- Links the ankle joint of an exoskeleton's right leg to a footplate inside the wearer's shoe.
- Datum: ankle axis and leg plane.
- The shank's fork has a slot 8.2 mm wide and leaves 5.74 mm between its liners, which reach 16.5 from the axis. It ends 17 mm below the axis, and its roof is 12 above, with 3 mm radii in the slot's corners. A 10 mm pin runs in a bush of 12 mm outside.
- A sprung 14 mm ball presses down 17.5 mm behind the axis to lift the toes. A stop screw's tip stands 19 ahead and 10 above.
- Travel: 20° toes up, 25° down, stopped by screw and roof.
- The inner face of the shoe's side stands about 10 mm inside the plane, its collar 35 below the axis. Beside the heel there is room for 8 mm.
- Footplate: top face 85 below the axis, middle line 56 inside the plane, M5 screws 10 behind and 55 ahead.
- 1000 N at the plate's middle, or 135 N m forward on the stop. Damp from the foot.
- 50 a year.

The design load of 1000 N passes through a sheet that has to fit beside a heel. I take 6 mm stainless 420, cut by laser, bent soft, then hardened, with the head ground to 5.6 mm for the fork. That leaves 0.14 mm of play.

Where it leaves the fork the neck is 44 mm wide and 5.6 thick. With the load 56 mm to the side, 56 N m gives 56,000 / 230 = 243 MPa. The worst place is between the pin's bore and the ball's hollow, where I estimate 700 MPa at the full forward moment. This is still to be tested, and it rules out aluminium.

Two 60° bends step the neck 19 mm inward over the shoe's collar. The front edge then sweeps out to 65 mm, so the foot supports the plate over 87 mm. The rear ear holds the ball and meets the fork's roof. The front ear has a crown of 15 mm radius for the stop screw.

CAD program (FreeCAD, mm):

```python
"""Right stirrup."""

import math
import FreeCAD as App
import Part
from FreeCAD import Vector


def sin(degrees):
    return math.sin(math.radians(degrees))


def cos(degrees):
    return math.cos(math.radians(degrees))


def polar(radius, angle, about=(0, 0)):
    return (about[0] + radius * cos(angle), about[1] + radius * sin(angle))


ANKLE_Z = 105
INSOLE_Z = 15
TOES_UP = 20
TOES_DOWN = 25
SEAM = 0.2
FORK_END = 17
BLADE_T = 5.6
BUSH_D = 12
BALL_D = 14
BALL_Y = -17.5
BALL_TRACK = 0
ANKLE_STOP_Y = 19
ANKLE_STOP_TIP = 10
EAR_R = 15
EAR_CENTRE = (ANKLE_STOP_Y + 1.5, ANKLE_STOP_TIP - EAR_R)  # of the front ear's crown, with the toes right up
STIRRUP_T, STIRRUP_R, STIRRUP_NECK, STIRRUP_SPAN, STIRRUP_REACH, STIRRUP_EAR, HORN_TOP = 6, 14, 22, (-22, 65), 68, 28, 11.4
STIRRUP_DROP, JOGGLE_ANGLE, JOGGLE_R, JOGGLE_FLAT = 18, 60, 9, 8  # under the fork it steps inward, over the shoe's collar
FOOTPLATE_T = 5
FOOTPLATE_IN = 56
FOOT_SCREWS = (-10, 55)


def outline(corners, z=0):
    """A polygon; a corner with a third number is rounded by that radius."""
    points = [Vector(c[0], c[1], z) for c in corners]
    bends = []
    for i, corner in enumerate(corners):
        point = points[i]
        radius = corner[2] if len(corner) > 2 else 0
        if not radius:
            bends.append((point, None, point))
            continue
        back = (points[i - 1] - point).normalize()
        ahead = (points[(i + 1) % len(points)] - point).normalize()
        half = back.getAngle(ahead) / 2
        inward = (back + ahead).normalize()
        first = point + back * (radius / math.tan(half))
        last = point + ahead * (radius / math.tan(half))
        middle = point + inward * (radius / math.sin(half) - radius)
        bends.append((first, middle, last))
    edges = []
    for i, (first, middle, last) in enumerate(bends):
        edges.append(Part.LineSegment(bends[i - 1][2], first).toShape())
        if middle is not None:
            edges.append(Part.Arc(first, middle, last).toShape())
    return Part.Face(Part.Wire(edges))


def step_length(step, thickness):
    return math.radians(abs(step[0])) * (step[1] + thickness / 2) if isinstance(step, tuple) else step


def strip_length(steps, thickness):
    return sum(step_length(step, thickness) for step in steps)


def along(steps, thickness, distance=math.inf):
    """The place on a strip's middle at that distance from its start."""
    at = App.Placement()
    for step in steps:
        run = max(min(distance, step_length(step, thickness)), 0)
        distance -= run
        if isinstance(step, tuple):
            radius = math.copysign(step[1] + thickness / 2, step[0])
            turn = App.Rotation(Vector(0, 1, 0), -math.degrees(run / radius))
            at = at * App.Placement(Vector(0, 0, 0), turn, Vector(0, 0, radius))
        else:
            at = at * App.Placement(Vector(run, 0, 0), App.Rotation())
    return at


def strip(steps, thickness, y0, y1):
    """A bent strip that starts along X, from y0 to y1."""
    def point(distance, side):
        return along(steps, thickness, distance).multVec(Vector(0, y0, side * thickness / 2))

    def edge(step, start, end, side):
        if isinstance(step, tuple):
            return Part.Arc(point(start, side), point((start + end) / 2, side), point(end, side)).toShape()
        return Part.LineSegment(point(start, side), point(end, side)).toShape()

    upper, lower = [], []
    start = 0
    for step in steps:
        end = start + step_length(step, thickness)
        upper.append(edge(step, start, end, 1))
        lower.append(edge(step, end, start, -1))
        start = end
    tip = Part.LineSegment(point(end, 1), point(end, -1)).toShape()
    root = Part.LineSegment(point(0, -1), point(0, 1)).toShape()
    face = Part.Face(Part.Wire([*upper, tip, *reversed(lower), root]))
    return face.extrude(Vector(0, y1 - y0, 0))


def turned_by(points, angle):
    return [(x * cos(angle) - y * sin(angle), x * sin(angle) + y * cos(angle)) for x, y in points]


JOGGLE = [(JOGGLE_ANGLE, JOGGLE_R), JOGGLE_FLAT, (-JOGGLE_ANGLE, JOGGLE_R)]
JOGGLE_END, STIRRUP_Z = along(JOGGLE, STIRRUP_T).Base, INSOLE_Z + FOOTPLATE_T
STIRRUP_STEPS = [*JOGGLE, ANKLE_Z - STIRRUP_DROP - JOGGLE_END.x - STIRRUP_R - STIRRUP_T - STIRRUP_Z, (90, STIRRUP_R),
                 STIRRUP_REACH - JOGGLE_END.z - STIRRUP_R - STIRRUP_T / 2]
FLARE_START, FLARE_END = strip_length(JOGGLE, STIRRUP_T) + 4, strip_length(STIRRUP_STEPS[:-1], STIRRUP_T)


def stirrup_front(distance):
    """The stirrup's front edge, which sweeps out toward the toes through its last bend."""
    share = (distance - FLARE_START) / (FLARE_END - FLARE_START)
    return STIRRUP_NECK + (STIRRUP_SPAN[1] - STIRRUP_NECK) * share ** 2


def stirrup_blade():
    """X forward, Y up. The crown of its front ear meets the stop screw, its rear ear the fork's roof; the ball runs in a hollow of the rear one."""
    horn, crest = BALL_Y - BALL_D / 2 - SEAM, -BALL_Y - BALL_D / 2 - SEAM
    top = [(-6.2, crest, 9), (-11.5, BALL_TRACK, BALL_D / 2), (horn, BALL_TRACK, BALL_D / 2), (horn, HORN_TOP, 0), (-STIRRUP_EAR, HORN_TOP, 1.5), (-STIRRUP_EAR - 1, 0, 8)]
    rear = turned_by([corner[:2] for corner in top], TOES_DOWN)
    ahead, behind = 8, TOES_UP + 2  # the crown's arc, from its top
    apex = polar(EAR_R / cos((ahead + behind) / 2), 90 + (behind - ahead) / 2, EAR_CENTRE)
    top_front = [(*polar(5.5, -ahead, apex), 1), (*apex, EAR_R), (*polar(10, 180 + behind, apex), 4), (4.5, ANKLE_STOP_TIP, 6), (-4.8, ANKLE_STOP_TIP, 8)]
    front = turned_by([corner[:2] for corner in top_front], -TOES_UP)
    face = outline([*((*at, corner[2]) for at, corner in zip(front + rear, top_front + top)),
                    (STIRRUP_SPAN[0], -STIRRUP_DROP), (STIRRUP_NECK, -STIRRUP_DROP), (STIRRUP_NECK, -13, 8)], -STIRRUP_T / 2)
    return face.extrude(Vector(0, 0, STIRRUP_T))


def make_left_stirrup():
    """Only its thin neck passes the shoe's collar, beside the heel; its foot lies in the shoe, on the footplate."""
    start = App.Placement(Vector(0, -STIRRUP_DROP, 0), App.Rotation(Vector(0, 0, 1), -90))
    x0, x1 = STIRRUP_SPAN
    flare = []
    for k in range(17):
        d = FLARE_START + (FLARE_END - FLARE_START) * k / 16
        place = start * along(STIRRUP_STEPS, STIRRUP_T, d)
        front, beyond = stirrup_front(d), x1 + 5
        corners = [(front, -STIRRUP_T), (beyond, -STIRRUP_T), (beyond, STIRRUP_T), (front, STIRRUP_T), (front, -STIRRUP_T)]
        flare.append(Part.makePolygon([place.multVec(Vector(0, y, z)) for y, z in corners]))

    part = strip(STIRRUP_STEPS, STIRRUP_T, x0, x1).transformed(start.toMatrix())
    flare_y = (start * along(STIRRUP_STEPS, STIRRUP_T, FLARE_START)).Base.y
    part = part.cut(Part.makeBox(x1 + 5 - STIRRUP_NECK, -flare_y, 50, Vector(STIRRUP_NECK, flare_y, -10)))
    part = part.cut(Part.makeLoft(flare, True, False, False, 8))
    part = part.fuse(stirrup_blade()).removeSplitter()
    for z in (BLADE_T / 2, -STIRRUP_T):  # the ground faces
        part = part.cut(Part.makeBox(80, FORK_END + 20, STIRRUP_T - BLADE_T / 2, Vector(-40, -FORK_END, z)))
    part = part.cut(Part.makeCylinder(BUSH_D / 2, 20, Vector(0, 0, -10)))
    for x in FOOT_SCREWS:
        part = part.cut(Part.makeCylinder(2.5, 200, Vector(x, -150, FOOTPLATE_IN), Vector(0, 1, 0)))
    return part.removeSplitter()


piece = make_left_stirrup()

result = piece.mirror(Vector(0, 0, 0), Vector(0, 0, 1))
Part.show(result)
```
